- Flexible gear of a 50:1 strain wave reducer: it passes torque from the mesh to the output ring.
- Datum: axis, and the output ring's lower seat (z = 0).
- Wave bearing inside: 47 mm across, z = +10.3 to +15.3, pushed in from above; its lower edge has a lead-in 0.3 mm deep. It springs the gear oval by 0.4 mm each way.
- Fixed gear outside: 102 teeth, module 0.5, 25°; tips on 49.5 mm, roots on 50.7 mm, z = +10.3 to +16.3. This part enters from below, round.
- Output ring: skirt bored 78 mm (+0.01/0), down to z = -1.2. Twelve M3 bolts on 72 mm at 15° and every 30°; twelve M2 threads on 73 mm, 5° either side of 30°, 90° and so on. A 2 mm dowel at 180° on 72 mm stands out 1.8 mm. Inside 67.6 mm the ring stays at least 0.15 mm above z = 0, and a 0.6 mm O-ring of 66 mm bore seals against this part.
- A standing ring, bore 52 mm, begins at z = +1.
- Room below: to z = -6.
- 17 N m at 4,000 flexings a minute; 69 N m momentary. Greased. 5,000 a year.

Torque has to leave at the 72 mm circle, so the part is a hat with its brim outward. It has 100 teeth, two fewer than the fixed gear, and is 49.4 mm over the tips, so it slides in round.

The tube is 15.6 mm long with a 0.25 mm wall, and 0.5 mm under the teeth. The diaphragm at its foot takes most of the tilt, so it is as wide as the bolt holes allow and waisted from 0.22 to 0.12 to 0.17 mm. Bending is estimated at 330 MPa each way, to be tested. At 69 N m the waist's shear is 69,000/(2π × 28.8² × 0.12) = 110 MPa.

That asks for 42CrMo4 at 40 HRC, forged and tempered first, then turned, so that heat can't warp the wall. The teeth are hobbed. A lead-in 0.3 mm deep in the mouth helps the oval bearing enter. The pilot is ground; the dowel's hole is 2.1 mm, so it only clocks.

CAD program (CadQuery, mm):

```python
"""Flexspline. Heights count from the underside of the flange; the brief's z = 0 is at flange_top, 4.7 up."""

import math
import cadquery as cq

body_d = 80
seam_z = 3.5
flange_top = 4.7
spline_top = 21
edge = 0.3
lead_in = 0.3
drill_point = 140
output_circle = 72
output_angles = range(15, 360, 30)
flange_hole_d = 3.4
module = 0.5
pressure_angle = 25
flex_teeth = 100
tooth_height = 0.7
tooth_thinning = 0.3
tip_clearance = 0.15
teeth_bottom = 15
wave_outer_d = 47
wave_lead = 0.5  # length of the lead-in in the mouth, and of the one on the wave bearing's outer ring
flex_top = 20.3
flex_bore_r = wave_outer_d / 2
flex_wall = 0.25
flex_rim = 0.5
flex_root_r = flex_bore_r + flex_rim
flex_tip_r = flex_root_r + tooth_height
flex_shift = (flex_root_r - module * flex_teeth / 2) / module + 1.25
tooth_end = 0.3
tooth_run_out = 1.2
diaphragm_inner = 0.22
diaphragm_waist = 0.12
diaphragm_outer = 0.17
knee_r = 0.8
recess_d = 67
recess_r = 0.5
pilot_d = 78
pilot_play = 0.005
seam_gap = 0.1
dowel_angle = 180
dowel_hole_d = 2.1
dowel_flange_depth = 2.1
flange_screw_circle = 73
flange_pair_angle = 10
flange_screw_angles = [angle + side * flange_pair_angle / 2 for angle in range(30, 360, 60) for side in (-1, 1)]
flange_screw_hole_d = 2.4
flange_counterbore_d = 4.4
flange_counterbore_depth = 2.4
spigot_d = 52


def polar(r, angle):
    return r * math.cos(math.radians(angle)), r * math.sin(math.radians(angle))


def bolt_circle(d, angles):
    return [polar(d / 2, angle) for angle in angles]


def point_length(d):
    return d / 2 / math.tan(math.radians(drill_point / 2))


def blind_hole(d, depth):
    """A pin's hole down from z = 0, with a lead-in and the drill's point."""
    return (
        cq.Workplane("XZ")
        .polyline([(0, 0), (0, -depth - point_length(d)), (d / 2, -depth), (d / 2, -lead_in), (d / 2 + lead_in, 0)])
        .close()
        .revolve(360, (0, 0, 0), (0, 1, 0))
    )


def teeth_points(count, shift, low_r, high_r, first_angle, crown=(0, 0)):
    """For each tooth (or gap of an inner gear), counterclockwise: foot, middle and top of one involute flank, and back down the other.
    crown widens a gap at its foot and top."""
    alpha = math.radians(pressure_angle)
    base_r = module * count / 2 * math.cos(alpha)
    at_base = (math.pi / 2 + 2 * shift * math.tan(alpha) - tooth_thinning / module) / count + math.tan(alpha) - alpha
    flank = []
    for r, relief in ((low_r, crown[0]), ((low_r + high_r) / 2, 0), (high_r, crown[1])):
        roll = math.acos(base_r / r)
        flank.append((r, math.degrees(at_base - math.tan(roll) + roll + relief / r)))
    tooth = [(r, -half) for r, half in flank] + flank[::-1]
    return [[polar(r, first_angle + 360 * k / count + half) for r, half in tooth] for k in range(count)]


def toothed(sketch, teeth):
    """The closed outline of a set of teeth, added to a sketch."""
    sketch = sketch.moveTo(*teeth[0][0])
    for tooth, following in zip(teeth, teeth[1:] + teeth[:1]):
        sketch = (
            sketch.threePointArc(tooth[1], tooth[2])
            .lineTo(*tooth[3])
            .threePointArc(tooth[4], tooth[5])
            .lineTo(*following[0])
        )
    return sketch.close()


def diaphragm_underside():
    """Outer end, waist and inner end of the arc under the diaphragm."""
    outer_r, inner_r = recess_d / 2 - recess_r, flex_bore_r + flex_wall + knee_r
    return [(outer_r, flange_top - diaphragm_outer), ((outer_r + inner_r) / 2, flange_top - diaphragm_waist), (inner_r, flange_top - diaphragm_inner)]


# Drawn round and unloaded, as it is turned and hobbed. The wave generator stands into it by the
# deflection; in the unit that springs its mouth oval and its teeth into mesh
r, tube_r, recess, pilot_r, shoulder = body_d / 2, flex_bore_r + flex_wall, recess_d / 2, (pilot_d - pilot_play) / 2, seam_z - seam_gap
outer, waist, inner = diaphragm_underside()

# Flange with its pilot, diaphragm, tube and toothed rim
part = (
    cq.Workplane("XZ")
    .moveTo(*outer)
    .radiusArc((recess, outer[1] - recess_r), recess_r)
    .lineTo(recess, lead_in)
    .lineTo(recess + lead_in, 0)
    .lineTo(r - edge, 0)
    .lineTo(r, edge)
    .lineTo(r, shoulder - edge)
    .lineTo(r - edge, shoulder)
    .lineTo(pilot_r, shoulder)
    .lineTo(pilot_r, flange_top - lead_in)
    .lineTo(pilot_r - lead_in, flange_top)
    .lineTo(inner[0], flange_top)
    .radiusArc((tube_r, flange_top + knee_r), knee_r)
    .lineTo(tube_r, teeth_bottom - tooth_run_out)
    .lineTo(flex_tip_r, teeth_bottom)
    .lineTo(flex_tip_r, flex_top - tooth_end)
    .lineTo(flex_tip_r - tooth_end, flex_top)
    .lineTo(flex_bore_r + lead_in, flex_top)
    .lineTo(flex_bore_r, flex_top - wave_lead)
    .lineTo(flex_bore_r, inner[1] + flex_wall + knee_r)
    .radiusArc(inner, -(flex_wall + knee_r))
    .threePointArc(waist, outer)
    .close()
    .revolve(360, (0, 0, 0), (0, 1, 0))
)

# The dowel's hole is wide enough to leave the centring to the pilot
part = part.cut(
    blind_hole(dowel_hole_d, dowel_flange_depth).translate((*polar(output_circle / 2, dowel_angle), flange_top))
)

# Holes for the user's bolts, and for the flange screws
underside = cq.Workplane(cq.Plane(origin=(0, 0, 0), xDir=(1, 0, 0), normal=(0, 0, -1)))
part = (
    part.copyWorkplane(underside)
    .pushPoints(bolt_circle(output_circle, output_angles))
    .hole(flange_hole_d)
)
part = (
    part.copyWorkplane(underside)
    .pushPoints(bolt_circle(flange_screw_circle, flange_screw_angles))
    .cboreHole(flange_screw_hole_d, flange_counterbore_d, flange_counterbore_depth)
)

# Tooth gaps, drawn without the radius that the hob leaves at their roots
gaps = toothed(
    cq.Workplane("XY", origin=(0, 0, teeth_bottom - tooth_run_out)).circle(spigot_d / 2),
    teeth_points(flex_teeth, flex_shift, flex_root_r, flex_tip_r + tip_clearance, 0),
).extrude(spline_top, combine=False)

result = part.cut(gaps)
```
